At the elbow, one belt from the upper arm hands its motion to a second belt down the forearm. Design the wheel that joins them.

It turns on two 25 x 42 x 9 ball bearings with a 2 mm spacer between their inner rings. Datum: its axis and the outer face of the first bearing.

Both belts are HTD 5M, 12 wide, centred at 7.5 and 21.5. The first comes from a 20-tooth pulley and must be slowed 3:1. The second drives a 48-tooth pulley at 1:1. The output torque peaks at 25 N m, in both directions, at 300°/s.

Axial room runs from 0 to 30. From the far end a fixed Ø52 sleeve reaches in to 22. Keep both belts from wandering off. Steel pulley flanges, 1 thick, can be bought as 88 x 99 and 69 x 80. We need 120 a year.

The ratios fix 60 teeth for the first belt and 48 for the second: Ø94.35 and Ø75.25. At 25 N m the belts pull 0.52 and 0.65 kN. I turn the wheel from 7075-T6, so the teeth wear slowly and the wheel stays light.

It is 29 long. The belts stand only 14 apart, so one turned flange, 1 thick, serves both. It also means that each row of grooves can be milled from its own open end. The two outer flanges are the bought steel rings, pressed on afterwards on seats turned 0.1 over size.

Both bearings sit at the first end, against a Ø38 land 2 wide that matches their spacer. They end at 20. Beyond that the bore opens to Ø54, so the second row of teeth reaches over the fixed sleeve and no length is lost.

CAD program (FreeCAD, mm):

```python
"""Idler."""

import math
import FreeCAD as App
import Part
from FreeCAD import Vector

BEARINGS = {"6000": (10, 26, 8), "6002": (15, 32, 9), "6205": (25, 52, 15), "6802": (15, 24, 5), "6805": (25, 37, 7), "6807": (35, 47, 7), "6905": (25, 42, 9),
            "3805": (25, 37, 10), "61812": (60, 78, 10)}
SEAT_GRIP = 0.012  # K7 seat of an outer ring that is pressed in
LEAD = 0.5  # lead-in chamfer
BELT_5M = dict(pitch=5, sink=0.57, root=1.6, tip=0.5, deep=2.2, thick=1.75, wide=12)  # HTD 5M; root and tip are the groove's radii
GROOVE_FLANK = 6
IDLER_TEETH = 60
WRIST_TEETH = 48
RING_W = 13
FLANGE_T = 1
SHIM_T = 2
FLANGES = {IDLER_TEETH: (88, 99), WRIST_TEETH: (69, 80)}  # bore and outside of the steel flange on a pulley's open side
FLANGE_GRIP = 0.1  # a seat on which a flange is pressed is turned so much over its H8 bore
IDLERS = {"yaw": (32.5, 1, 29), "pitch": (2, 1, 29), "roll": (-18.5, -1, 43)}  # for each wheel on the elbow's axle: its place there, the way it faces, and its width; only the width is used here, and the face at the large ring is z = 0
HUB_SPIGOT = 52


def polar(radius, angle):
    return radius * math.cos(math.radians(angle)), radius * math.sin(math.radians(angle))


def profile(start, outside, inside=(), lead=LEAD):
    """Half section of a turned piece about z. Outside and inside are steps (diameter, up to z); sharp edges get a lead-in."""
    def side(steps):
        return [p for (d, to), z in zip(steps, [start] + [s[1] for s in steps]) for p in (Vector(d / 2, 0, z), Vector(d / 2, 0, to))]
    points, broken = side(outside) + side(list(inside) or [(0, outside[-1][1])])[::-1], []
    for a, b, c in zip(points[-1:] + points, points, points[1:] + points[:1]):
        if lead and b.x > 0 and (b - a).cross(c - b).y < 0 and min((b - a).Length, (c - b).Length) >= 2.8 * lead:
            broken += [b + (a - b).normalize() * lead, b + (c - b).normalize() * lead]
        else:
            broken.append(b)
    return Part.Face(Part.makePolygon(broken + broken[:1]))


def pulley_d(teeth, belt):
    return round(teeth * belt["pitch"] / math.pi - 2 * belt["sink"], 2)


def groove_form(teeth, belt):
    """One side of an HTD groove on +x, from its bottom outward: the root arc's centre, the flank's two ends, the tip arc's centre, and that arc's end on the rim."""
    rim, along, across = pulley_d(teeth, belt) / 2, Vector(*polar(1, GROOVE_FLANK), 0), Vector(*polar(1, GROOVE_FLANK + 90), 0)
    root = Vector(rim - belt["deep"] + belt["root"], 0, 0)
    beside = root + across * (belt["root"] + belt["tip"])
    tip = beside + along * (math.sqrt((rim - belt["tip"]) ** 2 - beside.dot(across) ** 2) - beside.dot(along))
    return root, root + across * belt["root"], tip - across * belt["tip"], tip, tip * (rim / tip.Length)


def grooves(teeth, belt, start, end):
    """The grooves of an HTD pulley: a round root, leaning flanks and round tips."""
    root, low, high, tip, rim = groove_form(teeth, belt)
    crest, beyond = tip + ((high + rim) * 0.5 - tip).normalize() * belt["tip"], rim + Vector(1, 0, 0)

    def side(sign):
        a, b, c, d, e = [Vector(p.x, sign * p.y, 0) for p in (low, high, crest, rim, beyond)]
        return [Part.LineSegment(a, b).toShape(), Part.Arc(b, c, d).toShape(), Part.LineSegment(d, e).toShape()]

    outer_end = Part.LineSegment(beyond, Vector(beyond.x, -beyond.y, 0)).toShape()
    bottom = Part.Arc(Vector(low.x, -low.y, 0), root - Vector(belt["root"], 0, 0), low).toShape()
    outline = Part.Wire(side(1) + [outer_end] + side(-1)[::-1] + [bottom])
    groove = Part.Face(outline).extrude(Vector(0, 0, end - start))
    groove.translate(Vector(0, 0, start))
    return [groove.rotated(Vector(0, 0, 0), Vector(0, 0, 1), 360 * (k + 0.5) / teeth) for k in range(teeth)]


IDLER_PAIR = 2 * BEARINGS["6905"][2] + SHIM_T  # over an idler's two bearings


def idler(width):
    """Takes a belt from the upper arm on its large ring and passes it down the forearm."""
    _, outer, wide = BEARINGS["6905"]
    seat, ring = outer - SEAT_GRIP, FLANGE_T + RING_W
    large, small = pulley_d(IDLER_TEETH, BELT_5M), pulley_d(WRIST_TEETH, BELT_5M)
    neck = [(small + 4, width - ring)] if width > 2 * ring + FLANGE_T else []
    section = profile(0, [(FLANGES[IDLER_TEETH][0] + FLANGE_GRIP, FLANGE_T), (large, ring), (large + 4, ring + FLANGE_T), *neck, (small, width - FLANGE_T), (FLANGES[WRIST_TEETH][0] + FLANGE_GRIP, width)],
                      [(seat, wide), (outer - 4, wide + SHIM_T), (seat, IDLER_PAIR), (HUB_SPIGOT + 2, width)], lead=0.3)
    # start the turn within a groove of both rings, so that the seam splits no tooth
    section.rotate(Vector(0, 0, 0), Vector(0, 0, 1), 180 / IDLER_TEETH)
    pulley = section.revolve(Vector(0, 0, 0), Vector(0, 0, 1), 360)
    pulley = pulley.cut(grooves(IDLER_TEETH, BELT_5M, FLANGE_T, ring) + grooves(WRIST_TEETH, BELT_5M, width - ring, width - FLANGE_T))
    return pulley.removeSplitter()


result = idler(IDLERS["pitch"][2])
Part.show(result)
```
